Two floor sensors hang under the base plate of a serving robot: one follows a magnetic strip, the other reads table markers. I want one bracket that suits both, 120 a year.

Heights are from the floor. The plate's underside is at 120 mm. It has two M4 threads 36 mm apart, 17 mm in front of the sensor's back face. Both sensors have a flat back with two M4 threads 30 mm apart on their middle line, 8 mm deep. They are 20 mm high and weigh up to 160 g. Their undersides must be adjustable at least from 25 to 40 mm, because floors differ and the fitter sets them on site.

A cable grommet begins 30 mm in front of the sensor's back. Side to side there are 157 mm free, between two screw heads under the plate. Nothing near the strip sensor may disturb the strip's field.

Steel would draw the strip's field, so this is 2 mm aluminium 5052-H32, laser-cut, bent once and anodised. An angle is enough for a 160 g sensor.

The foot is 26 mm long, which stays clear of the grommet, and has two 4.5 mm holes. The upright is 94 mm high and 60 mm wide, enough for the 30 mm pitch with plenty of sheet outside the slots.

Height is set by two upright slots, 4.5 mm wide, in which a screw can move 34 mm. The sensor's middle can stand from 34 to 68 mm above the floor, so its underside from 24 to 58 mm. That covers the range asked for, and the sensor can be drawn up out of harm's way. The bracket's own end stays 26 mm above the floor.

M4 × 8 screws pass the 2 mm sheet and reach 6 mm into the sensor. They must be stainless steel A4, because plain steel ones would draw the strip's field as a steel bracket would.

CAD program (build123d, mm):

```python
"""Sensor bracket."""

import functools
from build123d import *

SIDES = (1, -1)  # left, right
CLEAR = {3: 3.4, 4: 4.5, 5: 5.5, 6: 6.6, 8: 9}  # ISO 273 medium clearance holes
BRACKET_T, BRACKET_SCREWS, SENSOR_PITCH = 2, [(18, -17), (-18, -17)], 30


def bore(place, d, depth, above=0.0):
    """A round hole in the piece that is being built, from a place down its z."""
    with Locations(place * Pos(0, 0, above)):
        Cylinder(d / 2, depth + above, align=(Align.CENTER, Align.CENTER, Align.MAX), mode=Mode.SUBTRACT)


def fold(at, out, inside, width, t, radius=None, angle=90):
    """Bends the sheet that is being built, at a point of its edge on the bend's inner face; gives the flange's inner face."""
    out, inside, radius = Vector(out), Vector(inside), radius or t
    axis = Axis(Vector(at) + inside * radius, out.cross(inside))
    revolve(Face.make_rect(width, t, Plane(Vector(at) - inside * t / 2, axis.direction, out)), axis, angle)
    turned = inside.rotate(Axis((0, 0, 0), axis.direction), angle)
    return Plane(axis.position - turned * radius, axis.direction, turned)


def leg(plane, width, length, t, corner=4, end=None):
    """A flange on the plane that fold gives; it tapers to the width end."""
    end = end or width
    with BuildSketch() as flange:
        Polygon((-width / 2, 0), (width / 2, 0), (end / 2, length), (-end / 2, length), align=None)
        if corner:
            fillet(flange.vertices().group_by(Axis.Y)[-1], corner)
    extrude(plane * flange.sketch, t, dir=-plane.z_dir)


def angle_plate(width, foot, height, t, upright=None, tip=None):
    """An L whose foot lies on z = 0 toward -y, and whose upright has its back on y = 0."""
    with BuildPart() as plate:
        leg(Plane((0, -2 * t, t), (-1, 0, 0)), width, foot - 2 * t, t)
        leg(fold((0, -2 * t, t), (0, 1, 0), (0, 0, 1), upright or width, t), upright or width, height - 2 * t, t, end=tip)
    return plate.part


@functools.cache
def make_sensor_bracket():
    """Aluminium, so that it doesn't draw the floor strip's field; the slots set the sensor's height.

    Drawn upside down: z = 0 is the base plate's underside, 120 above the floor, and z runs down from it.
    The sensor's back lies on y = 0, and -y is to the front.
    """
    with BuildPart() as bracket:
        add(angle_plate(60, 26, 94, BRACKET_T))
        for x, y in BRACKET_SCREWS:
            bore(Pos(x, y, BRACKET_T), CLEAR[4], BRACKET_T)
        with BuildSketch(Plane.XZ):
            with Locations(*[(side * SENSOR_PITCH / 2, 69) for side in SIDES]):
                SlotCenterToCenter(34, CLEAR[4], rotation=90)
        extrude(amount=BRACKET_T, mode=Mode.SUBTRACT)
    return bracket.part


result = make_sensor_bracket()
```
